- Oval core of a strain wave gear's wave generator: it bends a thin ball bearing, and through it a toothed cup. Heights from its input end.
- Bearing: 25 mm bore, 6 wide, at 4 to 10. It must be lifted 0.175 mm at two opposite places and drawn in as much between them. Its ring is thin and takes only a light press, set with anaerobic retaining compound.
- Five grades of lift, 0.165 to 0.185 mm in steps of 0.005: each cup and its ring gear are measured, and get the cam that just preloads their teeth.
- Slider at 0 to 3: 24 mm round with flats 18.97 apart; it drives the cam.
- Hub: 8 mm stub up to height 10. A washer, 14 × 1 mm, ends at height 8, with a circlip 0.8 thick behind it.
- The cam finds its own centre, 0.1 mm either way.
- Torque 1 N m, thrust about 80 N, up to 8,500 rpm, in grease.
- One per gearhead, 1,500 a year.

The oval has half axes of 12.68 and 12.33 mm: half the bearing's 25 mm bore with 0.01 of press, plus and minus 0.175. This is the middle grade; the others change only the lift, so that the press stays the same. It is milled after the round shape has been turned. C45 is strong enough for 1 N m.

A lip of 26.5 mm, 1 mm thick behind the slot, gives the bearing its stop toward the input. The other way the retaining compound holds it, as the press, gauged within 0.01 mm, can fall to nothing. The slot in the input end is 19 mm wide and 3 deep and leaves 0.03 mm of play on the slider's flats.

The bore is 8.2 mm on the 8 mm stub, which allows the 0.1 mm of float; bearing and cup centre the cam. A 4 mm web lies between slider and washer and takes thrust both ways. On the far side a 19 mm recess, 3 deep, holds washer and circlip, so that they add no length beyond the bearing.

The model, in CadQuery:

```python
"""Wave cam."""

import cadquery as cq

LEAD = 0.3
MODULE, CUP_TEETH, RING_TEETH = 0.175, 200, 202
LIFT = MODULE * (RING_TEETH - CUP_TEETH) / 2  # of the rim over the balls: teeth mesh 0.21 deep on the cam's long axis, and clear by 0.13 on the short one
WAVE_BORE = 25
WAVE_W = 6
CAM_PRESS, CAM_LIP_D, CAM_LIP = 0.01, 26.5, 1  # a light press, gauged within 0.01 on the mean of the oval's axes: the flexible bearing's normal radial clearance takes it up
CAM_RECESS_D, CAM_WEB = 19, 4
SLIDER_AF = 19
SLIDER_T = 3
FLOAT = 0.1
STUB_D = 8
CAM_SEAT, CAM_FLOOR, CAM_BORE = SLIDER_T + CAM_LIP, SLIDER_T + CAM_WEB, STUB_D + 2 * FLOAT
CAM_L = CAM_SEAT + WAVE_W


def oval(d):
    """Half axes of a ring of diameter d that the cam has bent."""
    return d / 2 + LIFT, d / 2 - LIFT


# The oval plug of the wave generator, with the slider's slot across its input end
cam = (
    cq.Workplane("XY")
    .circle(CAM_LIP_D / 2)
    .extrude(CAM_SEAT)
    .faces("<Z")
    .edges()
    .chamfer(LEAD)
    .faces(">Z")
    .workplane()
    .ellipse(*oval(WAVE_BORE + CAM_PRESS))
    .extrude(WAVE_W)
    .faces(">Z")
    .edges()
    .chamfer(LEAD)
    .faces(">Z")
    .workplane()
    .cboreHole(CAM_BORE, CAM_RECESS_D, CAM_L - CAM_FLOOR)
    .cut(cq.Workplane("XY").rect(SLIDER_AF, CAM_LIP_D).extrude(SLIDER_T))
)

result = cam
```
